This is the lower covering of a UAV's left wing, 1,612 mm long, bonded to spars, ribs and a nose strip; it closes the section against twist, up to about 70 N m near the root. With x outboard from the root and y aft from the root's leading edge, the underside is flat back to y 258. In front it must curve up to meet the top skin 11 mm above the flat, along an edge that sweeps back 44 mm by the tip. Four M5 boom screws pass at x 260 and 310, y 80.7 and 215.6, a 10 mm connector at 285, 180.7, and a 10 mm screw well at 307.3, 131. Two servos come out through openings of 52 × 60 mm at x 591 and 1,130, y 164.6, under covers with M3-size screws on 68 × 44 mm. It flies in rain. Twenty a year.

Twist is what sizes a wing skin: 70 N m round a cell of about 258 × 38 mm makes about 4.5 MPa of shear in 0.8 mm. Birch plywood stands that; whether the widest bays ripple is to be tested. Aircraft birch plywood of 0.8 mm is laser-cut flat with all its holes, and painted against rain.

Only the nose needs forming. The front 46 mm is bent hot through bows of 400 and 40 mm and a last one of about 8 mm. The grain runs along the span, parallel to the bends, which lets thin plywood take the tight one. The rest stays flat, so the wing can be built on a plain table.

The boom screws have 7 mm holes, because the block behind the skin locates them. The servo openings have 3 mm corners, to avoid a sharp start for a crack.

CAD program (build123d, mm):

```python
"""Bottom skin left."""

import math
from build123d import *

def sin(degrees):
    return math.sin(math.radians(degrees))


def cos(degrees):
    return math.cos(math.radians(degrees))


CLEAR = {3: 3.4, 4: 4.5, 5: 5.5, 6: 6.6, 8: 8.5}  # clearance holes
ROOT_X, ROOT_Z, ANHEDRAL = 130, 196, 1
PANEL = 1612
SWEEP = 44
NOSE_Z, NOSE_BOWS, LAND = 11, ((400, 4), (40, 16)), 1  # height of the leading edge; radius and angle of the bows under it; straight between bows
WING_T = 45
TOP_BOWS = ((150, 10), (90, 20), (40, 24))
SKIN = 0.8
SKIN_END = 258
HINGE_GAP = 1.5
HINGE_Y = SKIN_END + HINGE_GAP
JOINER_Y = 131
JOINER_Z = 21
WING_SCREW_X, WING_SCREW_SEAT, WING_SCREW_WELL = 307, 19, 10  # one M5 from below holds a wing on the joiner; its head bears so far under the joiner's axis
FLAP = (332, 890)
FLAP_HORN_X, AILERON_HORN_X = sum(FLAP) / 2, 1150
SERVO_AXIS = 10.1
ARM_TOP = 17
HORN_T = 4
LINK = 105
BAY_W = 52
BAY_L = 60
BAY_R = 3
COVER_SCREWS = (68, 44)
BAY_EARS_X = 5
BAY_HORN_X, BAY_TO_HINGE = BAY_EARS_X + ARM_TOP - HORN_T / 2, LINK - SERVO_AXIS
BOOM_X, BOOM_Y, BOOM_Z, BOOM_FALL = 415, 80, 177, 2.5
CLAMP_Y = (0, 135)
CLAMP_BOLT_X = 25
CONNECTOR_Y = 100
CONNECTOR_D = 10
TAIL_T = 26
TAIL_BOWS = ((400, 7), (50, 17))


def aim(at, way):
    """A place whose z points along way."""
    return Location(Plane(at, z_dir=way))


def spread(across, along):
    return [(i * across / 2, j * along / 2) for i in (1, -1) for j in (1, -1)]


WING = Pos(ROOT_X, 0, ROOT_Z) * Rot(0, ANHEDRAL, 0)
BOOM = Pos(BOOM_X, BOOM_Y, BOOM_Z) * Rot(-BOOM_FALL, 0, 0)
BOOM_IN_WING = WING.inverse() * BOOM
LEVEL_IN_WING = Rot(0, 90 - ANHEDRAL, 0)  # z runs outboard, parallel to the joiner
JOINER_IN_WING = Pos(0, JOINER_Y, JOINER_Z) * LEVEL_IN_WING * Rot(0, 0, -90)  # z runs outboard along the joiner, and y points down
CLAMP_BOLTS = [(x, y) for y in CLAMP_Y for x in (CLAMP_BOLT_X, -CLAMP_BOLT_X)]
BAYS = [(x - BAY_HORN_X, HINGE_Y - BAY_TO_HINGE) for x in (FLAP_HORN_X, AILERON_HORN_X)]


def between(outer, inner):
    """The cut through a skin, from its two faces."""
    return Face(Wire([*outer, Edge.make_line(outer[-1] @ 1, inner[-1] @ 1), *inner, Edge.make_line(inner[0] @ 0, outer[0] @ 0)]))


def leading_edge(x):
    return SWEEP * x / PANEL


def curl(bows, inset=0):
    """A sheet that leaves its flat at the origin and curls up: the run and rise of each bow's start, middle and end, and of the straight after it."""
    turned, run, rise, marks = 0, 0, inset, []
    for radius, angle, straight in bows:
        arc = [(run + (radius - inset) * (sin(a) - sin(turned)), rise + (radius - inset) * (cos(turned) - cos(a))) for a in (turned, turned + angle / 2, turned + angle)]
        turned += angle
        run, rise = arc[2][0] + straight * cos(turned), arc[2][1] + straight * sin(turned)
        marks += [arc, [arc[2], (run, rise)]] if straight else [arc]
    return marks


def round_nose(bows, high):
    """The bows with their straights, and a last one that stands upright at the given height."""
    bows, turned = [(*bow, LAND) for bow in bows], sum(angle for _, angle in bows)
    return [*bows, ((high - curl(bows)[-1][-1][1]) / cos(turned), 90 - turned, 0)]


def through(points):
    return Edge.make_three_point_arc(*points) if len(points) == 3 else Edge.make_line(*points)


def nose_edges(bows, inset, spot):
    """From the leading edge back to the flat; spot places a run and a rise."""
    return [through([spot(*mark) for mark in marks[::-1]]) for marks in curl(bows, inset)[::-1]]


WING_NOSE, TOP_NOSE, TAIL_NOSE = round_nose(NOSE_BOWS, NOSE_Z), round_nose(TOP_BOWS, WING_T - NOSE_Z), round_nose(TAIL_BOWS, TAIL_T / 2)
NOSE_RUN, TOP_RUN, TAIL_NOSE_RUN = (curl(bows)[-1][-1][0] for bows in (WING_NOSE, TOP_NOSE, TAIL_NOSE))


def wing_bottom(x, inset):
    start = leading_edge(x) + NOSE_RUN
    return [*nose_edges(WING_NOSE, inset, lambda run, rise: (x, start - run, rise)), Edge.make_line((x, start, inset), (x, SKIN_END, inset))]


def in_wing(x, y, z):
    """Where a point of the boom's frame lies in the wing's plan."""
    spot = (BOOM_IN_WING * Pos(x, y, z)).position
    return spot.X, spot.Y


WING_SCREW = JOINER_IN_WING * aim((0, WING_SCREW_SEAT, WING_SCREW_X), (0, 1, 0))
WING_SCREW_SPOT = (WING_SCREW.position.X, WING_SCREW.position.Y)
BOTTOM_HOLES = [*[(*in_wing(x, y, 17), 7) for x, y in CLAMP_BOLTS], (*in_wing(0, CONNECTOR_Y, 18), CONNECTOR_D + 1), (*WING_SCREW_SPOT, WING_SCREW_WELL + 0.5)]


def cover_holes(bays):
    return [(x + dx, y + dy, CLEAR[3]) for x, y in bays for dx, dy in spread(*COVER_SCREWS)]


side = wing_bottom
thickness = SKIN
stations = (0, PANEL)
holes = BOTTOM_HOLES + cover_holes(BAYS)
bays = BAYS

with BuildPart() as shell:
    loft([between(side(x, 0), side(x, thickness)) for x in stations], ruled=True)
    if holes:
        with BuildSketch():
            for x, y, d in holes:
                with Locations((x, y)):
                    Circle(d / 2)
            for spot in bays:
                with Locations(spot):
                    RectangleRounded(BAY_W, BAY_L, BAY_R)
        extrude(amount=60, both=True, mode=Mode.SUBTRACT)

result = shell.part
```
